The fastest wheel in a steering servo sits directly behind the motor. The servo reverses all the time, so whatever turns here should be light.

Heights are in mm from the gear deck:
- Motor pinion: brass, 10 teeth, module 0.3, profile shift +0.4, 20 degrees, centres 9.0, height -0.1 to 1.4. Ratio 10:50.
- Carrier: hardened steel seat with 12 teeth, module 0.3, profile shift +0.4, 20 degrees, turned down to 3.9 across, ending at a shoulder at 0.9; the wheel goes on from below.
- Another wheel passes above at 1.15.
- A fixed wall stands at radius 7.9.

Load at stall is 0.041 N m, and top speed 7,600 rpm. It runs in grease in a closed case. We need 2,000 a year, and our gear cutter's finest hob is module 0.3.

Little force and much speed point to a light metal. The tooth force is 0.041 N m / 7.5 mm = 5.5 N. On a 0.7 mm face that is 5.5 / (0.7×0.3) = 26 MPa before form factor, which 7075-T6 carries easily. The disc weighs about 0.31 g; in steel it would be 0.9 g.

The thickness of 0.7 mm fits between deck and upper wheel: 0.2 mm is free below and 0.25 mm above.

The 50 teeth have module 0.3 and a shift of -0.4, to match the pinion at 9.0 mm centres. Their tips are 15.36 mm across, 0.22 mm inside the fixed wall.

A broached hole with 12 teeth, 3.88 mm across the spaces, presses onto the 3.9 mm seat, so the torque passes by form and not by friction in a thin disc. The blank is parted from bar, broached, and then hobbed on that hole, which keeps the teeth true to the seat.

The part in CadQuery (millimetres):

```python
"""Gear 1 wheel. z = 0 is its lower face, 0.2 above the gear deck."""

import math
import cadquery as cq

STAGE_1 = (0.3, 10, 50, 0.4)
STAGE_2 = (0.3, 12, 48, 0.4)
PRESSURE_ANGLE, BACKLASH = 20, 0.015  # each gear's teeth are so much thinner
PRESS = 0.02
SMALL_SEAT_D, SMALL_SEAT_BORE = 3.9, 3.3  # 12-tooth pinions, turned down where they enter their wheels
WHEEL_1_T = 0.7


def polar(radius, degrees):
    return radius * math.cos(math.radians(degrees)), radius * math.sin(math.radians(degrees))


def pinion(stage):
    return stage[0], stage[1], stage[3]


def wheel(stage):
    return stage[0], stage[2], -stage[3]


def tip_d(gear):
    module, teeth, shift = gear
    return module * (teeth + 2 + 2 * shift)


def root_d(gear):
    module, teeth, shift = gear
    return module * (teeth - 2.5 + 2 * shift)


def half_tooth(gear, radius, thinner):
    """Half the angle that an involute tooth spans at this radius."""
    module, teeth, shift = gear
    pressure = math.radians(PRESSURE_ANGLE)
    roll = math.acos(min(1, module * teeth / 2 * math.cos(pressure) / radius))
    thickness = module * (math.pi / 2 + 2 * shift * math.tan(pressure)) - thinner
    return math.degrees(thickness / (module * teeth) + math.tan(pressure) - pressure - math.tan(roll) + roll)


def gear_plan(gear, tip=None, root=None, thinner=BACKLASH):
    # Each flank is an arc through three points of its involute
    low, high, pitch = (root or root_d(gear)) / 2, (tip or tip_d(gear)) / 2, 360 / gear[1]
    flank = [(r, half_tooth(gear, r, thinner)) for r in (low, (low + high) / 2, high)]
    plan = cq.Workplane("XY").moveTo(*polar(low, -flank[0][1]))
    for k in range(gear[1]):
        rising = [polar(r, k * pitch - half) for r, half in flank]
        falling = [polar(r, k * pitch + half) for r, half in reversed(flank)]
        plan = (
            plan.threePointArc(rising[1], rising[2])
            .threePointArc(polar(high, k * pitch), falling[0])
            .threePointArc(falling[1], falling[2])
            .threePointArc(polar(low, (k + 0.5) * pitch), polar(low, (k + 1) * pitch - flank[0][1]))
        )
    return plan.close()


def seat_plan(gear, seat_d, bore):
    """The toothed hole that takes a pinion's turned-down end."""
    return gear_plan(gear, tip=seat_d - PRESS, root=bore, thinner=BACKLASH + PRESS)


gear = gear_plan(wheel(STAGE_1)).extrude(WHEEL_1_T)
seat = seat_plan(pinion(STAGE_2), SMALL_SEAT_D, SMALL_SEAT_BORE).extrude(WHEEL_1_T)

result = gear.cut(seat)
```
